Two links guide each finger of a robot gripper. This one runs from the gripper's casing to the fingertip's carrier, 57 mm from pivot to pivot. Take the casing pivot and the finger's middle plane as datum.

At the casing, a boss on each side ends 13.7 mm from the middle plane and takes a shoulder screw, 5 mm across and 4 long, with a head of 8 x 1.8. The casing and its rubber palm reach up to 29 mm from this pivot toward the far one as the link swings through 46 degrees. The carrier is 14 thick and turns on a 5 mm pin.

Gripping 235 N at the fingertip's end pulls the link with about 700 N. A round object may also press on its edge, midway, with 235 N. Sideways play shows at the fingertip, so keep it small. Dust and splashes. We make 600 a year.

Straddling the casing gives the finger its widest stance, and with it the least sideways play. So the link has two cheeks outside the casing, a bridge, and a narrower fork for the carrier. It is milled from 6061 in one piece, since a joint between the halves would add play, and painted black.

The cheeks are 3.6 mm thick, start 13.9 mm from the middle plane, and so clear the bosses by 0.2 mm. At the pivot they thicken to sink the screw's head by 2 mm. The 3.6 mm left under it turns on the 4 mm shoulder.

The bridge begins 32 mm from the pivot, 3 mm beyond the palm, and is 12 mm long. The fork's slot is 14.2 mm wide, with tines of 4.9 mm.

The bar is 12 mm high. The pull gives 700 / (2 x 7 x 3.6) = 14 MPa beside the pivot holes. An object pressing midway bends the cheeks with 235 x 57 / 4 = 3,350 N mm, or 19 MPa.

The model, in CadQuery:

```python
"""Inner link. Straddles the casing, and forks round the carrier."""

import cadquery as cq

INNER = 57
FORK_DEEP = (19, 11, 13)  # only the last is used here: from the carrier's pin to the floor of the fork's slot
BAR = 12
CARRIER_THICK = 14
FORK_WIDE = 24
FORK_PLAY = 0.2
CHEEK = dict(inside=13.9, outside=17.5, boss=19.5, boss_long=8, bridge=32, waist=38, holes=(19, 27, 48), hole_d=2)
PIN_D = 5

edge = [
    (-BAR, CHEEK["boss"]),
    (CHEEK["boss_long"], CHEEK["boss"]),
    (CHEEK["boss_long"] + 3, CHEEK["outside"]),
    (CHEEK["waist"] - 3, CHEEK["outside"]),
    (CHEEK["waist"] + 2, FORK_WIDE / 2),
    (INNER + BAR, FORK_WIDE / 2),
]

link = (
    cq.Workplane("XZ")
    .polyline([(x, -z) for x, z in edge] + edge[::-1])
    .close()
    .extrude(BAR / 2, both=True)
    .edges("|Y")
    .edges(cq.selectors.BoxSelector((1, -BAR, -FORK_WIDE), (INNER - 1, BAR, FORK_WIDE)))
    .fillet(3.2)
)

casing_gap = (
    cq.Workplane("XY")
    .box(2 * CHEEK["bridge"], 2 * BAR, 2 * CHEEK["inside"])
    .edges("|Y")
    .fillet(3.2)
)
fork_slot = (
    cq.Workplane("XY")
    .box(2 * FORK_DEEP[2], 2 * BAR, CARRIER_THICK + FORK_PLAY)
    .edges("|Y")
    .fillet(3.2)
    .translate((INNER, 0, 0))
)
round_ends = (
    cq.Workplane("XY")
    .center(INNER / 2, 0)
    .slot2D(INNER + BAR + 0.002, BAR + 0.002)
    .extrude(CHEEK["boss"] + 1, both=True)
)
link = link.cut(casing_gap).cut(fork_slot).intersect(round_ends)

result = (
    link
    .faces("<Z").workplane(origin=(0, 0, 0))
    .cboreHole(PIN_D, 8.4, 2)
    .faces(">Z").workplane(origin=(0, 0, 0))
    .cboreHole(PIN_D, 8.4, 2)
    .pushPoints([(INNER, 0)])
    .hole(PIN_D)
    .pushPoints([(x, 0) for x in CHEEK["holes"]])
    .hole(CHEEK["hole_d"])
)
```
